- Ends the upward travel of a robot's lifting stage and shows an inductive switch that the arm is up. The robot's two arms are mirror images.
- Datum: the stage's front face, on its centreline, level with the underside of the fixed shelf above when the arm is at its top.
- Stage: aluminium, 41 mm wide, front wall 5 mm.
- Buffer: 20 mm diameter and length, M6 stud; it should touch the shelf 1 mm past the top position.
- Switch: M12, range 8 mm, face 15 mm below the datum, 14 mm forward and 35 mm to one side.
- A steel post, 16 mm long with an M6 stud, must meet the shelf before the switch is hit.
- Load: 1.3 kN from the drive.
- 800 a year.

An inductive switch sees steel at its full range, so this is S235 flat bar, sawn to 84 mm, drilled and zinc-plated.

The buffer's length and the 1 mm gap put the upper face 21 mm below the shelf, which leaves 6 mm to the switch. The post stands 16 mm up, so it meets the shelf after 5 mm of overrun, with 1 mm still left at the switch.

The buffer sits 16 mm in front of the stage. At 1.3 kN it tips the stop with 21 N m about its lower edge. Two M5 screws 8 mm above that edge carry 1.3 kN each. The bar is 25 mm deep and 16 mm high.

A post thread at each end, 36 mm from the middle, lets one piece serve both arms. The unused thread lies under the switch, so the switching distance is to be tested.

CAD program (build123d, mm):

```python
"""Lift stop. The brief's datum is at (0, -7, 108) here; -y points forward and +z up."""

from itertools import product as every
from typing import NamedTuple
from build123d import *

BACK = (0, 1, 0)
DOWN = (0, 0, -1)


def about(centre, half):
    return centre - half, centre + half


def middle(span):
    return (span[0] + span[1]) / 2


def size(span):
    return span[1] - span[0]


def grid(x, y, z):
    return list(every(*[v if isinstance(v, (tuple, list)) else (v,) for v in (x, y, z)]))


CLEAR = {3: 3.4, 4: 4.5, 5: 5.5, 6: 6.6, 8: 9}
PLATE = 12
SEAT_DEPTH = 1


class Screws(NamedTuple):
    """A set of screws: way is where the shanks point, grip runs from under the heads to the thread's mouth."""
    head: str
    d: int
    length: int
    way: tuple
    grip: float
    seats: list


class Guide(NamedTuple):
    rail_w: float
    rail_h: float
    screw: int
    sunk: float
    block_w: float
    block_l: float
    block_h: float
    block_holes: tuple  # along the rail, and across it
    thread_depth: float

    @property
    def hole_offsets(self):
        return list(every(*[about(0, pitch / 2) for pitch in self.block_holes]))

    @property
    def screw_grip(self):
        return self.rail_h - self.sunk


EG20 = Guide(20, 15.5, 5, 8.5, 42, 69, 28, (32, 32), 7)  # HIWIN EG20
HG15 = Guide(15, 15, 4, 5.3, 34, 61.4, 28, (26, 26), 6)  # HIWIN HG15
BUFFER_L = 20
CARRIAGE_Y = (-85, 219)
CROSS_BEAM_Y = (139, CARRIAGE_Y[1])
FRONT_RAIL_Y = CROSS_BEAM_Y[0] + SEAT_DEPTH
ARM_PLATE_Y = (FRONT_RAIL_Y - EG20.block_h - PLATE, FRONT_RAIL_Y - EG20.block_h)
STAGE_X = (-20, 20)
STAGE_Y = (-7, 63)
SIDE_PLATE = ((STAGE_X[0] - HG15.block_h - PLATE, STAGE_X[0] - HG15.block_h), (-30, ARM_PLATE_Y[0]), (62, 235))
YOKE = ((SIDE_PLATE[0][1], 23), (SIDE_PLATE[1][0], -12), (118, SIDE_PLATE[2][1]))
SHELF_Z = (YOKE[2][0] - 10, YOKE[2][0])
LIFT_STOP_T, LIFT_STOP_REACH = 16, 16
LIFT_STOP = (about(0, 42), (STAGE_Y[0] - 25, STAGE_Y[0]), (SHELF_Z[0] - 1 - BUFFER_L - LIFT_STOP_T, SHELF_Z[0] - 1 - BUFFER_L))
LIFT_STOP_SCREWS = Screws("Cap", 5, 30, BACK, size(LIFT_STOP[1]), grid(about(0, 12.5), LIFT_STOP[1][0], middle(LIFT_STOP[2])))
LIFT_STOP_BUFFER = (0, STAGE_Y[0] - LIFT_STOP_REACH, LIFT_STOP[2][1])
STOP_POST = (-36, middle(YOKE[1]), LIFT_STOP[2][1])


def box(x, y, z, mode=Mode.ADD):
    with Locations((middle(x), middle(y), middle(z))):
        Box(abs(size(x)), abs(size(y)), abs(size(z)), mode=mode)


def rods(d, points, way, length, mode=Mode.ADD):
    with Locations(*[Plane(origin=p, z_dir=way).location for p in points]):
        Cylinder(d / 2, length, align=(Align.CENTER, Align.CENTER, Align.MIN), mode=mode)


def holes(d, points, way, depth):
    rods(d, points, way, depth, Mode.SUBTRACT)


def clearance(*sets, extra=0):
    for s in sets:
        holes(CLEAR[s.d] + extra, s.seats, s.way, s.grip)


with BuildPart() as stop:
    box(*LIFT_STOP)
    clearance(LIFT_STOP_SCREWS)
    holes(6, [LIFT_STOP_BUFFER, *grid(about(0, STOP_POST[0]), *STOP_POST[1:])], DOWN, LIFT_STOP_T)  # a thread for the post at each end: it serves both arms

result = stop.part
```
